- Holds the viewing window in a vacuum furnace's water-cooled door; 20 a year.
- Datum: centre of the clamping frame's back, 292 mm in front of the chamber's axis.
- Frame: 156 x 440 mm, opening 90 x 384 mm, 6.6 mm holes at (±68, ±55), (±68, ±165) and (±38, ±212).
- Pane: 112 x 406 x 15 mm, held 0.5 mm off the metal on both faces. A 4 mm sealing cord lies on each face, and a 0.5 mm cushion round the rear one.
- The door's inner wall (radius 250 to 255 mm) and jacket (272 to 275 mm) end at the seat's sides. Its top meets the door's top plate, so water must cross from one half of the jacket to the other through the seat.
- Two G1/8 hose fittings on the left, outside the jacket, bring separate cooling water at 1.8 bar.
- Air presses on the pane with 4 kN. A 2,050 °C melt shines in.

The rubber cords set the task: they must stay cool and lie on flat faces. A solid block of 304, 56 mm deep, gives room for both. It reaches from the inner wall to about 28 mm outside the jacket, where the hose fittings are free.

Four 8 mm drillings carry water round the pane, 4.5 mm outside its pocket at the sides and 2.5 mm at the ends. A plug 5 mm long is welded into each of their mouths, two in the top and two in the right side. The screw holes are drilled only 12 mm deep, which leaves 3 mm of metal above the water. A 12 mm cross bore near the top joins the jacket's two halves.

The pocket is 113 x 407 mm and 16 mm deep: the pane plus 0.5 mm on each side. With that gap, a groove 2.5 mm deep leaves 3 mm for the 4 mm cord, a 25% squeeze. Outside the groove a 2.6 mm ledge carries the cushion, at about 1.8 MPa under vacuum.

The block is sawn, with 2 mm to spare in front, and gun-drilled first. Front face, opening, pocket and groove are milled after welding, so the weld's distortion is cut away.

The part in build123d (millimetres):

```python
"""Window seat. The origin is the centre of the clamping frame's back; x runs to the right, y up the door and z out of the furnace.
So UP in this program points outward, and FRONT down the door."""

from math import radians, tan
from build123d import *

RIGHT, BACK, UP = Vector(1, 0, 0), Vector(0, 1, 0), Vector(0, 0, 1)
LEFT, FRONT, DOWN = -RIGHT, -BACK, -UP
ORIGIN, BOTH = (0, 0, 0), (-1, 1)


def grid(us, vs):
    return [(u, v) for u in us for v in vs]


def about(middle, half):
    return middle - half, middle + half


def level(points, z):
    return [(x, y, z) for x, y in points]


PITCH = {3: 0.5, 4: 0.7, 5: 0.8, 6: 1, 8: 1.25, 10: 1.5, 12: 1.75, 16: 2, 20: 2.5}
G18 = (9.73, 0.907)
DRILL_POINT = tan(radians(20))
CORD = 4
GROOVE_W = 5.4
GROOVE_DEEP = 3
WINDOW_W = 156
WINDOW_H = 440
WINDOW_CLEAR = (90, 384)
PANE, PANE_T, PANE_GAP, WINDOW_CORD_PATH = (112, 406), 15, 0.5, (101, 395, 10)  # the pane stays so far off the steel on both sides
PANE_POCKET_DEEP, PANE_GROOVE_DEEP = PANE_T + 2 * PANE_GAP, GROOVE_DEEP - PANE_GAP
PANE_POCKET = (PANE[0] + 1, PANE[1] + 1)
PANE_POCKET_R = 8
WINDOW_CLEAR_R = 6
WINDOW_SCREWS = grid(about(0, 68), (-165, -55, 55, 165)) + grid(about(0, 38), about(0, 212))
WINDOW_BARBS, WINDOW_BARB_DEEP = about(0, 196), 20
WINDOW_DEEP = 56
WINDOW_BORE = 8
WINDOW_RING = (65, 210)
WINDOW_BYPASS = (12, 206, -41)
STANDING = (Align.CENTER, Align.CENTER, Align.MIN)
CUT = Mode.SUBTRACT


def on(point, along=UP, across=None):
    """A place whose z points along, and whose x points across."""
    along = Vector(along).normalized()
    return Location(Plane(point, x_dir=across or (UP.cross(along) if abs(along.Z) < 0.999 else RIGHT), z_dir=along))


def block(xs, ys, zs, r=0.0, mode=Mode.ADD):
    """A box between the given limits, its upright edges rounded by r."""
    with BuildSketch(Plane.XY.offset(zs[0])) as plan:
        with Locations((sum(xs) / 2, sum(ys) / 2)):
            Rectangle(abs(xs[1] - xs[0]), abs(ys[1] - ys[0]))
        if r:
            fillet(plan.vertices(), r)
    extrude(plan.sketch, zs[1] - zs[0], dir=UP, mode=mode)


def slab(size, zs, r=0.0, mode=Mode.ADD, at=(0, 0)):
    block(about(at[0], size[0] / 2), about(at[1], size[1] / 2), zs, r, mode)


def boss(d, length, points=(ORIGIN,), along=UP, mode=Mode.ADD):
    with Locations(*[on(p, along) for p in points]):
        Cylinder(d / 2, length, align=STANDING, mode=mode)


def drill(d, depth, points=(ORIGIN,), along=UP):
    boss(d, depth, points, along, CUT)


def blind(d, depth, points=(ORIGIN,), along=UP):
    """A hole that ends in the drill's point."""
    drill(d, depth, points, along)
    with Locations(*[on(p, along) * Pos(0, 0, depth) for p in points]):
        Cone(d / 2, 0, DRILL_POINT * d / 2, align=STANDING, mode=CUT)


def thread_of(size):
    """Diameter and pitch; a plain number is a coarse metric thread."""
    return size if isinstance(size, tuple) else (size, PITCH[size])


def core_of(size):
    d, pitch = thread_of(size)
    return round(d - pitch + 0.01, 1) if d < 14 else round(2 * (d - pitch)) / 2


def tap_hole(size, depth, points=(ORIGIN,), along=UP, drilled=None):
    """A blind tapped hole; its core runs three pitches further, or as far as drilled."""
    d, pitch = thread_of(size)
    blind(core_of(size), drilled or depth + 3 * pitch, points, along)
    drill(d, depth, points, along)


def cord_groove(path, cord, width):
    """Size and corner radius of the outer and the inner wall; the cord is stretched round the inner one."""
    w, h, r = path
    return [((w + 2 * out, h + 2 * out), r + out) for out in (width - cord / 2, -cord / 2)]


def track(path, cord, width, zs):
    (outer, outer_r), (inner, inner_r) = cord_groove(path, cord, width)
    with BuildSketch(Plane.XY.offset(zs[0])) as band:
        RectangleRounded(*outer, outer_r)
        RectangleRounded(*inner, inner_r, mode=CUT)
    extrude(band.sketch, zs[1] - zs[0], dir=UP, mode=CUT)


def window_bores():
    """Mouth, way and depth of the four drillings that carry water round the pane"""
    x, y = WINDOW_RING
    return ([((side * x, WINDOW_H / 2, -WINDOW_BARB_DEEP), FRONT, WINDOW_H / 2 + y + 5) for side in BOTH]
            + [((WINDOW_W / 2, side * y, -WINDOW_BARB_DEEP - 1), LEFT, WINDOW_W / 2 + x + 5) for side in BOTH])


pocket, (bypass, *bypass_at) = PANE_POCKET_DEEP, WINDOW_BYPASS
with BuildPart() as seat:
    slab((WINDOW_W, WINDOW_H), (-WINDOW_DEEP, 0))
    slab(WINDOW_CLEAR, (-WINDOW_DEEP, 0), WINDOW_CLEAR_R, CUT)
    slab(PANE_POCKET, (-pocket, 0), PANE_POCKET_R, CUT)
    track(WINDOW_CORD_PATH, CORD, GROOVE_W, (-pocket - PANE_GROOVE_DEEP, -pocket))
    tap_hole(6, 10, level(WINDOW_SCREWS, 0), DOWN, 12)
    for mouth, along, depth in window_bores():
        drill(WINDOW_BORE, depth, [mouth], along)
    tap_hole(G18, 9.5, [(-WINDOW_W / 2, y, -WINDOW_BARB_DEEP) for y in WINDOW_BARBS], RIGHT)
    drill(bypass, WINDOW_W, [(-WINDOW_W / 2, *bypass_at)], RIGHT)  # joins the two sides of the door's jacket

result = seat.part
```
